Four filament tubes meet on top of a 3D printer's head, in a hollow PC-ABS hub that funnels them into one path. Design the piece that closes the hub and holds the tubes' collets.

The hub's top is 17.6 square with corners of radius 5. Its opening, concentric, is 14.4 square with corners of radius 3.4 and narrows downward at 0.6° a side. The joint is permanent and must not come loose when the tubes tug at a head that accelerates at 10 m/s2.

Each tube is 4 mm outside and is held by a bought push-in collet. The collet's barrel is 5.2 in diameter and needs 2.8 of grip; its flange is 6.6 across and rests on top. All four should sit as near the middle as they can, to keep the funnel's bends gentle.

It is visible, stands in room air, and 300,000 are needed each year.

The collets set the thickness: they need 2.8 mm of grip. I split that into a 1.6 mm plate, flush with the hub's outside, and a 1.2 mm plug that drops into the opening. The plug has the same taper as the opening but is 0.05 mm smaller a side, 14.3 mm square with corners of radius 3.35 mm. Without that play it could jam before the plate is down, and rob the weld of its vibration; with it, it still centres the lid well enough.

The lid is PC-ABS like the hub, because equal plastics weld well. Ultrasonic welding makes the joint permanent without screws, for which there is no room. Flat on flat, though, melts unevenly and can't be trusted to hold. So the plate's underside has a pointed ridge all round, 0.4 mm high and 0.5 mm wide at its root, over the middle of the hub's 1.6 mm rim; it melts first and spreads into the joint.

The four holes lie 7 mm apart in a square. That leaves 0.4 mm between the 6.6 mm flanges, so they can hardly be closer to the middle. The holes are 5.02 mm, which presses on the 5.2 mm barrels with 0.18 mm. About 2 mm of plastic remains between neighbouring holes and 1.1 mm toward the plug's edge. The hub's wall stands 0.05 mm off there, so the plug and the plate above it take the collets' press alone.

The upper edge is rounded by 0.5 mm. Everything pulls straight from the tool.

The model, in CadQuery:

```python
"""Hub lid."""

import cadquery as cq

DRAFT = 0.6
HUB_TOP = 107.5
COLLET_D, COLLET_GRIP, COLLET_PRESS = 5.2, 2.8, 0.18
INLETS = [(x, y) for x in (-3.5, 3.5) for y in (-3.5, 3.5)]


def rounded_square(width, r):
    """A square about its middle, with rounded corners."""
    return cq.Sketch().rect(width, width).vertices().fillet(r)


HUB_W, RIDGE_H = 17.6, 0.4

hub_plane = cq.Workplane("XY", origin=(0, 0, HUB_TOP))

lid = (
    hub_plane.placeSketch(rounded_square(HUB_W, 5))
    .extrude(1.6)
    .faces(">Z")
    .edges()
    .fillet(0.5)
)

# the ridge that melts into the hub's rim, as moulded
ridge = hub_plane.placeSketch(rounded_square(HUB_W - 1.1, 4.45)).extrude(-RIDGE_H, taper=30)

# its inner flank
flank = (
    cq.Workplane("XY", origin=(0, 0, HUB_TOP - RIDGE_H))
    .placeSketch(rounded_square(HUB_W - 1.64, 4.18))
    .extrude(RIDGE_H, taper=30)
)

# the plug, with 0.05 of play a side
plug = hub_plane.placeSketch(rounded_square(HUB_W - 3.3, 3.35)).extrude(1.6 - COLLET_GRIP, taper=DRAFT)

result = (
    lid.union(ridge.cut(flank))
    .union(plug)
    .faces(">Z")
    .workplane(origin=(0, 0, 0))
    .pushPoints(INLETS)
    .circle((COLLET_D - COLLET_PRESS) / 2)
    .cutThruAll()
)
```
